The front of an underwater vehicle's electronics hull needs a removable closure that carries most of its outside connections and the electronics themselves. The hull is a tube of 171.45 mm outside diameter, bored 160 mm to 36 mm deep and 162 mm for the first 12 mm, with countersunk M4 screws 6.5 mm from its end at 90°, 200° and 340°; seven fittings with M12 × 1.5 shanks 13 mm long, one of them a 0.07 MPa relief valve with a test port, and plugs 22 mm across that are turned by hand, go on the outside, and a 400 mm long electronics chassis, 106 mm wide with its base 28 mm below the axis and propped at its far end, is held inside by two M4 screws, 40 mm either side of the axis and 17 mm below it. Sea pressure is 3.0 MPa, with 4.5 as the design figure, the crew opens it on deck, and 50 are needed a year.

The closure is a piston turned from 6061 bar. Pressure only drives it harder against the tube, so the three M4 screws only have to hold it in air. There a hull that leaked at depth may still hold 0.07 MPa, the relief valve's setting, which pushes the cap out with 0.07 × π × 80² = 1400 N. The crew must let it off at the valve's test port before drawing a screw.

Its floor is a flat plate 22 mm thick. Held simply at 80 mm radius, it sees 1.24 × 4.5 × (80/22)² = 74 MPa, and about twice that at the edge of a hole, against some 275 for the alloy. The 22 mm also gives each 13 mm shank its full thread.

One port lies in the centre and six on a 44 mm radius. Every port is then 44 mm from its neighbours, which leaves 22 mm between plugs for fingers.

The 34 mm spigot carries two grooves for 3.5 mm O-rings and is hollowed to 126 mm to save weight and to clear the chassis, whose lower edges lie √(53² + 28²) = 60 mm from the axis. The chassis' threads are blind, 10 mm deep, so they open no leak path. Two pry slots let a screwdriver start the cap, and hard anodising protects it.

CAD program (CadQuery, mm):

```python
"""Hull bow cap."""

import math
import cadquery as cq

SIDES = (-1, 1)  # port, starboard
PITCH = {3: 0.5, 4: 0.7, 5: 0.8, 6: 1, 8: 1.25, 9: 1, 10: 1.5, 12: 1.5, 16: 1.5}
HULL_D = 171.45
HULL_BORE = 160
GLAND_DEPTH = 2.8
GROOVE_WIDTH = 4.8
HULL_GROOVES = (17, 25)
HULL_SPIGOT = 34
CAP_SCREW_Z = 6.5
CAP_THREAD = 9
FACE_THREAD = 10
HULL_SCREWS = (90, 200, 340)  # uneven, so that a cap fits one way only
PRY_SLOT, PRY_ROOT = 3, 1.5  # height, and how far its floor lies outside the seal bore
PORT_THREAD = 12
BOW_FLANGE, BOW_FLOOR, BOW_HOLLOW, BOW_PORT_R = 12, 10, 126, 44
BOW_PORTS = [(0, 0), *((BOW_PORT_R * math.cos(math.radians(a)), BOW_PORT_R * math.sin(math.radians(a))) for a in range(0, 360, 60))]
CHASSIS_DROP = 28
CHASSIS_SCREW_Y = 40
CHASSIS_SCREW_Z = 11


def radial(radius, z, angles):
    """Places on a cylinder, each with its Z pointing outward."""
    planes = []
    for a in angles:
        x, y = math.cos(math.radians(a)), math.sin(math.radians(a))
        planes.append(cq.Plane(origin=(radius * x, radius * y, z), xDir=(0, 0, -1), normal=(x, y, 0)))
    return planes


def groove(body, root, z, width):
    """A groove in an outer diameter, down to the diameter root."""
    ring = cq.Workplane("XY", origin=(0, 0, z)).circle(root / 2 + 6).circle(root / 2).extrude(width)
    return body.cut(ring)


def tapped(body, planes, d, depth):
    """Blind metric threads, drilled three pitches deeper."""
    drill = round(d - PITCH[d], 1)
    for plane in planes:
        body = body.cut(cq.Workplane(plane).circle(d / 2).extrude(-depth))
        body = body.cut(cq.Workplane(plane).circle(drill / 2).extrude(-(depth + 3 * PITCH[d])))
    return body


def spigot(bore, length):
    """A piston cap's outline from its shoulder: a land for the screws, the seal diameter, a lead-in."""
    return [(bore / 2 + 0.85, 0), (bore / 2 + 0.85, 10.5), (bore / 2 - 0.05, 11.5),
            (bore / 2 - 0.05, length - 1.5), (bore / 2 - 0.6, length)]


def cap_seal(body, bore, grooves, angles):
    """A piston cap's O-ring grooves and radial threads."""
    for at in grooves:
        body = groove(body, bore - 2 * GLAND_DEPTH, at, GROOVE_WIDTH)
    return tapped(body, radial(bore / 2 + 0.85, CAP_SCREW_Z, angles), 4, CAP_THREAD)


def pry_slots(body, bore):
    """Two opposed slots under a piston cap's shoulder, in which a screwdriver's blade is twisted to lift it."""
    slot = (
        cq.Workplane("XY")
        .box(bore, bore, PRY_SLOT, centered=(False, True, False))
        .translate((bore / 2 + PRY_ROOT, 0, -PRY_SLOT))
    )
    return body.cut(slot).cut(slot.rotate((0, 0, 0), (0, 0, 1), 180))


BOW_CAP = [(0, -BOW_FLANGE), (HULL_D / 2, -BOW_FLANGE), (HULL_D / 2, 0),
           *spigot(HULL_BORE, HULL_SPIGOT), (0, HULL_SPIGOT)]
CHASSIS_HOLES = [cq.Plane(origin=(s * CHASSIS_SCREW_Y, CHASSIS_SCREW_Z - CHASSIS_DROP, BOW_FLOOR)) for s in SIDES]

part = (
    cq.Workplane("XZ")
    .polyline(BOW_CAP)
    .close()
    .revolve(360, (0, 0, 0), (0, 1, 0))
    .faces("<Z")
    .edges()
    .fillet(6)
)
part = part.cut(
    cq.Workplane("XY", origin=(0, 0, BOW_FLOOR)).circle(BOW_HOLLOW / 2).extrude(HULL_SPIGOT - BOW_FLOOR)
)
part = cap_seal(part, HULL_BORE, HULL_GROOVES, HULL_SCREWS)
part = pry_slots(part, HULL_BORE)
part = part.cut(
    cq.Workplane("XY", origin=(0, 0, -BOW_FLANGE - 1))
    .pushPoints(BOW_PORTS)
    .circle(PORT_THREAD / 2)
    .extrude(BOW_FLANGE + BOW_FLOOR + 2)
)
part = tapped(part, CHASSIS_HOLES, 4, FACE_THREAD)

result = part
```
